Each wheel of a small robot is carried by its gearmotor's shaft alone, and this part holds the motor to the floor. Eight are needed a year.

Datum: the motor's mounting face, at floor level, below the shaft.
- Motor: 25 mm in diameter, shaft axis 22 mm above the floor. Its face has a 7 mm boss and two M3 threads 17 mm apart, level with the shaft.
- The wheel's middle is 32 mm outward of the face. The motor body lies inward.
- The floor is 3 mm plywood. M3 screws come up through it 16.5 mm to each side of the shaft, 10 and 22 mm inward of the face, and take lock nuts.
- The robot weighs 2.4 kg and has no springs, so on an uneven floor two wheels may carry it all: 12 N each.
- Motor stall torque: 0.5 N m.

The wheel's 12 N acts about 31 mm outside the plate that holds the motor and bends it with 0.37 N m. A printed angle would creep there and let the wheel lean. I cut a blank from 2 mm aluminium 5052, an alloy that bends without cracking, and fold it once.

The upright is 42 mm wide and 36 mm high. Its weakest section is the row of motor holes, where 28 mm of metal remain: 370 / (28 x 2² / 6) = 20 N/mm², far below yield.

The foot runs 28 mm inward, under the motor, so it needs no room on the wheel's side. Its four holes lie 16.5 mm out, where the lock nuts stay clear of the 25 mm motor and a spanner reaches them from the side. The inner bend radius equals the sheet's thickness, and the first holes are centred 8 mm from where the bend starts, so they stay round. The free corners are rounded to 6 mm for the students' fingers.

The model, in build123d:

```python
"""Motor bracket."""

from build123d import *

CLEAR = {1.6: 1.8, 2.5: 2.9, 3: 3.4, 4: 4.5}  # clearance holes, ISO 273
PLY = 3
BOX_Z = 5
FLOOR_Z = BOX_Z + PLY
WHEEL_R = 30
MOTOR_BOSS = 7
MOTOR_SCREWS = 17
BRACKET_T, BRACKET_W, BRACKET_H, BRACKET_FOOT, BRACKET_R = 2, 42, 36, 28, 6
BRACKET_BOLTS = [(x, y) for x in (-16.5, 16.5) for y in (-10, -22)]


def side(y):
    """A sketch plane at y, parallel to the motor's face, with x across the bracket and z up; a negative amount extrudes toward +y."""
    return Plane.XZ.offset(-y)


with BuildPart() as bracket:
    with BuildSketch(Plane.YZ):
        Polygon((-BRACKET_FOOT, 0), (BRACKET_T, 0), (BRACKET_T, BRACKET_H), (0, BRACKET_H), (0, BRACKET_T), (-BRACKET_FOOT, BRACKET_T), align=None)
        fillet(vertices().sort_by_distance((BRACKET_T, 0))[0], 2 * BRACKET_T)
        fillet(vertices().sort_by_distance((0, BRACKET_T))[0], BRACKET_T)
    extrude(amount=BRACKET_W / 2, both=True)
    fillet(bracket.edges().filter_by(Axis.Y).group_by(Axis.Z)[-1] + bracket.edges().filter_by(Axis.Z).group_by(Axis.Y)[0], BRACKET_R)
    with Locations(*BRACKET_BOLTS):
        Hole(CLEAR[3] / 2)
    with BuildSketch(side(0)):  # face of a 25 mm gearmotor
        with Locations((0, WHEEL_R - FLOOR_Z)):
            Circle(MOTOR_BOSS / 2 + 0.15)
            with GridLocations(MOTOR_SCREWS, 0, 2, 1):
                Circle(CLEAR[3] / 2)
    extrude(amount=-BRACKET_T, mode=Mode.SUBTRACT)

result = bracket.part
```
